- Houses the sorting zone of a cell sorter: drops fall between two charged plates into tubes.
- Datum, mm: stream at the top face; x right, y back, z up.
- Optical plate above: M5 screws (±38,8).
- Deflection plates, ±6 kV, 89 long, backs at y 12: upper plugs, 4 mm, at x ±11.1, z −40; live M8 sockets from behind at x ±13.9, z −76.
- Front door: 4 mm pivots at (42,−31); thumbscrew x −45, z −62.
- Suction drawer: 58 x 17.5, z −143, moves 15 forward; its frame behind has M4 screws at x ±44.
- Camera behind, z −110; 20 mm laser bush from the left, z −107.5.
- Tube holder below: rails with M3 screws at x ±51; stops at y 12 against magnets at x ±36, z −164. Outer drops land in tubes 22.5 off centre.
- Room: x ±57.5, y up to 54.
- Saline mist, ethanol wiping; a 12 mm test finger must not enter from below. 200 yearly.

Plates, camera, laser and drawer all refer to one stream, so I mill their seats into one acetal block, 110 x 77 x 158 mm without its lugs and lip. Acetal insulates and tolerates saline and ethanol.

**High voltage.** The cavity is 56 mm wide and its back wall lies at y 24. Two 9 mm bosses and the live sockets hold the plates 12 mm off it. Between them runs a groove 12.4 mm wide and 14 mm deep. Leakage must creep 12 + 14 + 12.4 + 14 + 12 = 64 mm, plus the narrow edges; without the groove it would be 37 mm.

**Way out.** The drops leave through a slot of 52 x 11 mm: wide enough for 22.5 mm either way, too narrow for a 12 mm finger.

**Drawer.** Its passage, 75 x 18 mm, runs from front to back, so the drawer goes in from behind.

**Tube holder.** A lip 12 mm deep under the block stops it. The magnets sit in holes from behind, under 0.8 mm of acetal.

Lugs in front carry the door's pivots.

The part in CadQuery (millimetres):

```python
"""Sort block."""

import math

import cadquery as cq

BLOCK_SCREWS = [(s * 38, 8) for s in (-1, 1)]
BLOCK_W, BLOCK_FRONT, BLOCK_BACK, BLOCK_H, CAVITY_BACK, CAVITY_FLOOR, CAVITY_H = 55, -25, 52, 158, 12, 24, 125
BLOCK_PIVOT = (42, -31)
THUMB = (-45, -62)
LUGS = ((-96, -84), (-18, -6))
DEFLECT_AT = (12.5, -58)
DEFLECT_LEAN = 4.5
DEFLECT_PINS = 18
TIMING_Z = -110
WINDOW_Y = 28
BUSH_D = 20
BUSH_THROW = 2.5
BUSH_SCREW = -43.5
DRAWER_Z = -143
DRAWER_H = 18
FRAME_SCREWS = [(s * 44, DRAWER_Z) for s in (-1, 1)]
RAIL_X, RAIL_SCREWS, HOLDER_MAGNETS = BLOCK_W - 4, (-17, 4), [(s * 36, -BLOCK_H - 6) for s in (-1, 1)]
MAGNET_FLOOR, LIP_T = 0.8, 2 * CAVITY_BACK  # each magnet lies on the floor of its hole, with a grooved pin behind it


def block(x0, x1, y0, y1, z0, z1, r=0, axis="|Z"):
    solid = cq.Workplane("XY", origin=(x0, y0, z0)).box(x1 - x0, y1 - y0, z1 - z0, centered=False)
    return solid.edges(axis).fillet(r) if r else solid


def rods_y(y0, y1, d, spots):
    """Cylinders along y; spots give x and z."""
    return cq.Workplane("XZ", origin=(0, y1, 0)).pushPoints(spots).circle(d / 2).extrude(y1 - y0)


def rods_z(z0, z1, d, spots):
    """Cylinders along z; spots give x and y."""
    return cq.Workplane("XY", origin=(0, 0, z0)).pushPoints(spots).circle(d / 2).extrude(z1 - z0)


lean = math.radians(DEFLECT_LEAN)
GUIDE_PINS, LIVE_PINS = (
    [(s * (DEFLECT_AT[0] - p * math.sin(lean)), DEFLECT_AT[1] + p * math.cos(lean)) for s in (-1, 1)]
    for p in (DEFLECT_PINS, -DEFLECT_PINS)
)

w, (px, py) = BLOCK_W, BLOCK_PIVOT
body = block(-w, w, BLOCK_FRONT, BLOCK_BACK, -BLOCK_H, 0)
body = body.union(block(-w, w, CAVITY_BACK, CAVITY_BACK + LIP_T, -BLOCK_H - 12, -BLOCK_H))  # the tube holder stops here
for z0, z1 in LUGS:
    body = body.union(block(px - 6.5, px + 6.5, py - 6.5, BLOCK_FRONT, z0, z1))

# the door's heel swings in
body = body.cut(block(px - 10, w + 10, BLOCK_FRONT, BLOCK_FRONT + 3, LUGS[0][1], LUGS[1][0], 3.2, "|Y"))
for x in (-51, 36):
    body = body.cut(block(x, x + 15, BLOCK_FRONT, BLOCK_FRONT + 3, -131, -104, 3.2, "|Y"))

body = (
    body.cut(block(-28, 28, BLOCK_FRONT, CAVITY_FLOOR, -CAVITY_H, -10, 6.5, "|Y"))
    # the plates stand off the wall, with room for a hook behind them
    .union(rods_y(CAVITY_BACK, CAVITY_FLOOR, 9, GUIDE_PINS))
    # 65 of creepage between the plates
    .cut(block(-6.2, 6.2, CAVITY_FLOOR, CAVITY_FLOOR + 14, -96, -10, 6.1, "|Y"))
    .cut(block(-37.5, 37.5, BLOCK_FRONT, BLOCK_BACK, DRAWER_Z - DRAWER_H / 2, DRAWER_Z + DRAWER_H / 2, 8.2, "|Y"))
    # the streams leave; too narrow for a finger
    .cut(block(-26, 26, -5.5, 5.5, -BLOCK_H, 7 - CAVITY_H, 5.2))
    .cut(rods_z(-10, 0, 7, [(0, 0)]))
    .cut(rods_z(-17, 0, 5, BLOCK_SCREWS))
)
for z0, z1 in LUGS:
    body = body.cut(rods_z(z0, z1, 4, [BLOCK_PIVOT]))

body = (
    body.cut(rods_y(BLOCK_FRONT, BLOCK_FRONT + 12, 5, [THUMB]))
    .cut(rods_y(CAVITY_BACK, CAVITY_BACK + 20, 4.2, GUIDE_PINS))
    .cut(rods_y(CAVITY_FLOOR, BLOCK_BACK, 8, LIVE_PINS))
    .cut(rods_y(CAVITY_BACK + MAGNET_FLOOR, CAVITY_BACK + LIP_T, 6, HOLDER_MAGNETS))
    # lower camera
    .cut(rods_y(WINDOW_Y, BLOCK_BACK, 20, [(0, TIMING_Z)]))
    .cut(rods_y(CAVITY_FLOOR, BLOCK_BACK, 16, [(0, TIMING_Z)]))
    .cut(cq.Workplane("YZ", origin=(-w, 0, TIMING_Z + BUSH_THROW)).circle(BUSH_D / 2).extrude(w))
    .cut(rods_y(BLOCK_FRONT, 0, 4, [(BUSH_SCREW, TIMING_Z + BUSH_THROW)]))
    .cut(rods_y(BLOCK_BACK - 15, BLOCK_BACK, 4, FRAME_SCREWS))
    .cut(rods_z(-BLOCK_H, -BLOCK_H + 12, 3, [(s * RAIL_X, y) for s in (-1, 1) for y in RAIL_SCREWS]))
)

result = body
```
